At each end of a servo rotor we need a ring that closes the core and gives metal to drill away when the rotor is balanced. Take the core's end face as datum.

The ring is pressed on a knurled shaft seat of 16.04 mm. At the front, a 19 mm shaft collar ends 2.5 mm from the datum and is the core's stop, through the ring. Each end face of the core has five dimples, 1 mm wide and 0.25 mm proud, at 10 mm radius. The core has ten flats, 23 mm across. On them lie magnets 2.9 mm thick, whose ends may stand up to 0.4 mm proud of the datum; they must not be pressed on. The ring must not draw the magnets' field across their ends.

The stator's bore is 30 mm. Speed reaches 5000 r/min. One part should serve both ends: 200,000 a year.

Steel would short-circuit the magnets' ends, so the ring is aluminium 6061-T6, which is also easy to drill. It is round throughout: turned and parted off from tube, then faced on its back.

The thickness is 2.5 mm, as the collar sets it. Only a land up to 18.4 mm diameter touches the core, inside the dimples, which begin at 19 mm. Outside that the face is 0.4 mm lower, so the press force goes through the core and not into magnets that stand proud.

The outside is 28 mm, which leaves 1 mm to the stator's bore all round and puts the metal for drilling far out. A flat-bottomed hole 3 mm wide and 1.5 mm deep at 12 mm radius removes 0.03 g, a correction of 0.3 g mm, and leaves 0.6 mm of the 2.1 mm there. It needs a flat-ended cutter: the point of a common 118° drill would reach 0.9 mm deeper, through the ring and into a magnet that stands proud.

The 16 mm bore grips the knurl, and 0.3 mm chamfers on both sides start it straight. The ring at the other end is the same part turned over.

CAD program (CadQuery, mm):

```python
"""Balance ring. z = 0 is the face away from the core; the core's end face is at z = 2.5."""

import cadquery as cq

PILOT_CHAMFER = 0.3
CORE_SEAT_D = 16
BALANCE_D, BALANCE_T, BALANCE_LAND_D, BALANCE_RELIEF = 28, 2.5, 18.4, 0.4  # the reliefs leave the two rows of magnets 0.8 of end room

inner, land, outer, c = CORE_SEAT_D / 2, BALANCE_LAND_D / 2, BALANCE_D / 2, PILOT_CHAMFER
face = BALANCE_T - BALANCE_RELIEF

# An outline of (radius, z), revolved about Z.
balance = (
    cq.Workplane("XZ")
    .polyline([(inner + c, 0), (outer - c, 0), (outer, c), (outer, face - c), (outer - c, face), (land, face), (land, BALANCE_T),
               (inner + c, BALANCE_T), (inner, BALANCE_T - c), (inner, c)])
    .close()
    .revolve(360, (0, 0, 0), (0, 1, 0))
)

result = balance
```
